Inside a camera lens, a 72° turn of this ring must swing ten iris blades 31° in both directions and close them from a 15.8 mm opening. It rests on a shoulder of 38.2 mm bore inside a 39.2 mm bore, with a retaining wire 5.1 mm above its underside (z = 0); the blades lie below, pivoting 13.5 mm from the axis, each with a 1.16 mm pin 7.5 mm from its pivot that reaches up to about z = 0.7 and moves from radius 14.9 to 18.1 mm. A radial steel drive pin with an M1.6 thread 3 mm long joins it at z = 3.2 and can bend it with 68 N·mm, a 23.4 mm glass holder comes down to z = 2.8 in the middle, and 20,000 a year run dry and must not reflect light.

Slots that push the blade pins both ways need no return springs. Each of the ten is a 1.2 mm wide arc that spirals outward over about 66° of the ring, with roughly 0.5 mm of metal left between neighbours.

The ring is turned from 6061-T6, its slots are milled with a stock-width cutter, and it is anodised black. An outside diameter of 39.12 mm lets it turn in its bore.

A 1.2 mm plate covers the blades. Its 16.8 mm bore stays 0.5 mm outside the full opening, so it does not clip the light. Above the plate, a 33 mm recess clears the glass holder.

The slots are 1.4 mm deep, so they break through the plate. There the pins of the open blades can be seen and nudged in at assembly.

The rim is 3.06 mm thick and 5.1 mm high, which gives the drive pin's thread its length.

The model, in OpenSCAD:

```openscad
// Drive ring. Inside the rim the cam slots go right through: there the pins of the open blades are seen and nudged in.

$fn = 96;

PLAY = 0.08;
EDGE = 0.3;
CLICKS = [0, 24, 39.5, 51.5, 59, 65, 72]; // degrees from f/1.4 to f/2, 2.8, 4, 5.6, 8 and 16
SET_AT = CLICKS[2];
THROW = CLICKS[len(CLICKS) - 1];
CHAMBER_H = 0.8;
RING_D = 39.2;
RING_H = 5.1;
RING_BORE = 16.8;
RING_RECESS = 33;
RING_PLATE = 1.2;
DRIVE_AT = 180;
DRIVE_Z = 4;
DRIVE_SINK_D = 1.65;
DRIVE_SINK_L = 0.5;
BLADES = 10;
OPEN_R = 7.9;
SHUT_R = 0.68;
PIVOT_R = 13.5;
TAIL_L = 7.5;
TAIL_AT = 95;
PIN_HOLE = 1.2;
PIN_DEPTH = 1.4;
CAM_ENDS = [-0.02, 1.02]; // the cam slots run a little past open (0) and shut (1)
CAM_MIDDLE = SET_AT / THROW;
SWING = 2 * asin((OPEN_R - SHUT_R) / 2 / PIVOT_R);
eps = 0.01;

function polar(r, angle) = r * [cos(angle), sin(angle)];

// Where a blade's tail pin lies on the drive ring, from open (0) to shut (1).
function cam_point(closed) =
    let (turn = closed * THROW)
    polar(PIVOT_R, turn) + polar(TAIL_L, TAIL_AT - closed * SWING + turn);

CAM_SLOT = [for (closed = [CAM_ENDS[0], CAM_MIDDLE, CAM_ENDS[1]]) cam_point(closed)];

// The centre of the circle through three points.
function arc_centre(p) =
    let (b = p[1] - p[0], c = p[2] - p[0], bb = b * b, cc = c * c)
    p[0] + [c.y * bb - b.y * cc, b.x * cc - c.x * bb] / (2 * cross(b, c));

// Faces away from the axis at radius r and height z; its y points up.
module radial(angle, r, z) {
    rotate(angle) translate([r, 0, z]) rotate([90, 0, 90]) children();
}

// A round-ended slot along the counterclockwise arc through three points.
module arc_slot(p, width, steps = 48) {
    centre = arc_centre(p);
    from = p[0] - centre;
    to = p[2] - centre;
    r = norm(from);
    start = atan2(from.y, from.x);
    end = atan2(to.y, to.x);
    step = (end - start) / steps;
    polygon([
        for (i = [0:steps]) centre + polar(r + width / 2, start + i * step),
        for (i = [1:steps - 1]) p[2] + polar(width / 2, end + i * 180 / steps),
        for (i = [0:steps]) centre + polar(r - width / 2, end - i * step),
        for (i = [1:steps - 1]) p[0] + polar(width / 2, start + 180 + i * 180 / steps)
    ]);
}

// Its plate covers the blades up to the full opening.
module drive_ring_blank() {
    bore_r = RING_BORE / 2;
    rim_r = (RING_D - PLAY) / 2;
    recess_r = RING_RECESS / 2;
    rotate_extrude($fn = 360)
        polygon([
            [bore_r, EDGE], [bore_r + EDGE, 0],
            [rim_r - 0.1, 0], [rim_r, 0.1],
            [rim_r, RING_H],
            [recess_r + EDGE, RING_H], [recess_r, RING_H - EDGE],
            [recess_r, RING_PLATE],
            [bore_r, RING_PLATE]
        ]);
}

module cam() {
    translate([0, 0, -eps])
        linear_extrude(PIN_DEPTH + eps)
            arc_slot(CAM_SLOT, PIN_HOLE);
}

// M1.6, with room for the pin's plain neck
module drive_hole() {
    depth = (RING_D - RING_RECESS) / 2 + 0.5;
    translate([0, 0, -depth]) cylinder(d = 1.6, h = depth);
    translate([0, 0, -DRIVE_SINK_L]) cylinder(d = DRIVE_SINK_D, h = DRIVE_SINK_L);
}

difference() {
    drive_ring_blank();
    for (i = [0:BLADES - 1])
        rotate(i * 360 / BLADES) cam();
    radial(DRIVE_AT, RING_D / 2, DRIVE_Z - CHAMBER_H) drive_hole();
}
```
